Fourteen of these stand side by side, with nothing between them, in the space between a 45 mm inner and a 70.65 mm outer raceway; 0.05 mm of diametral clearance must remain. Two ribs on the inner ring, 14.04 mm apart and 2.7 mm high, guide the ends, and a 1.9 mm rib on the outer ring takes 2 kN of thrust from the whole set. The inner raceway is 12.04 mm wide, centred between its ribs. The most loaded roller carries 3.6 kN in steady running and 10.7 kN in a shock, while spinning at about 6,400 rpm in gear oil. That makes 700,000 a year.

The gap between the raceways sets the diameter: (70.65 − 45 − 0.05) / 2 = 12.8 mm. Fourteen then fit with 0.07 mm between neighbours, enough to keep the set from jamming. A length of 14 mm leaves 0.04 mm of play between the ribs.

The inner raceway ends short of the roller, and a straight cylinder would dig in at its edges. Each end of the rolling face therefore falls away in a tangent arc of R120 over 3.5 mm, which has dropped 0.026 mm at the raceway's edge. The middle 7 mm stays straight.

At 700,000 a year a closed die pays, so the roller is cold-pressed from 100Cr6 wire, tumbled, hardened through and ground. The die rounds the corners to 0.7 mm, which leaves flat ends 11.3 mm across for the ribs to bear on.

CAD program (FreeCAD, mm):

```python
"""Roller."""

import FreeCAD as App
import Part
from FreeCAD import Vector
from math import sqrt

ROLLER_D = 12.8
ROLLER_L = 14
ROLLER_CORNER = 0.7
CROWN_R, CROWN_L = 120, 3.5  # a tangent arc at each end of the rolling face unloads the raceways' edges


def roller_radius(z):
    """The rolling face's radius within a crown, at this distance from the roller's end."""
    return ROLLER_D / 2 - CROWN_R + sqrt(CROWN_R**2 - (CROWN_L - z)**2)


# each corner's arc runs from the flat end, at flat_r, to the crown, at corner_z from the end
flat_r = ROLLER_D / 2 - CROWN_R + sqrt((CROWN_R - ROLLER_CORNER)**2 - (CROWN_L - ROLLER_CORNER)**2)
corner_z = CROWN_L - (CROWN_L - ROLLER_CORNER) * CROWN_R / (CROWN_R - ROLLER_CORNER)
corner_r = roller_radius(corner_z)

# a point partway along each arc
corner_mid_r = flat_r + ROLLER_CORNER * sqrt(0.5)
corner_mid_z = ROLLER_CORNER * (1 - sqrt(0.5))
crown_mid_z = (corner_z + CROWN_L) / 2
crown_mid_r = roller_radius(crown_mid_z)

p0 = Vector(0, 0, 0)
p1 = Vector(flat_r, 0, 0)
p2 = Vector(corner_r, 0, corner_z)
p3 = Vector(ROLLER_D / 2, 0, CROWN_L)
p4 = Vector(ROLLER_D / 2, 0, ROLLER_L - CROWN_L)
p5 = Vector(corner_r, 0, ROLLER_L - corner_z)
p6 = Vector(flat_r, 0, ROLLER_L)
p7 = Vector(0, 0, ROLLER_L)

profile = Part.Wire([
    Part.LineSegment(p0, p1).toShape(),
    Part.Arc(p1, Vector(corner_mid_r, 0, corner_mid_z), p2).toShape(),
    Part.Arc(p2, Vector(crown_mid_r, 0, crown_mid_z), p3).toShape(),
    Part.LineSegment(p3, p4).toShape(),
    Part.Arc(p4, Vector(crown_mid_r, 0, ROLLER_L - crown_mid_z), p5).toShape(),
    Part.Arc(p5, Vector(corner_mid_r, 0, ROLLER_L - corner_mid_z), p6).toShape(),
    Part.LineSegment(p6, p7).toShape(),
    Part.LineSegment(p7, p0).toShape(),
])

result = Part.Face(profile).revolve(Vector(0, 0, 0), Vector(0, 0, 1), 360)
Part.show(result)
```
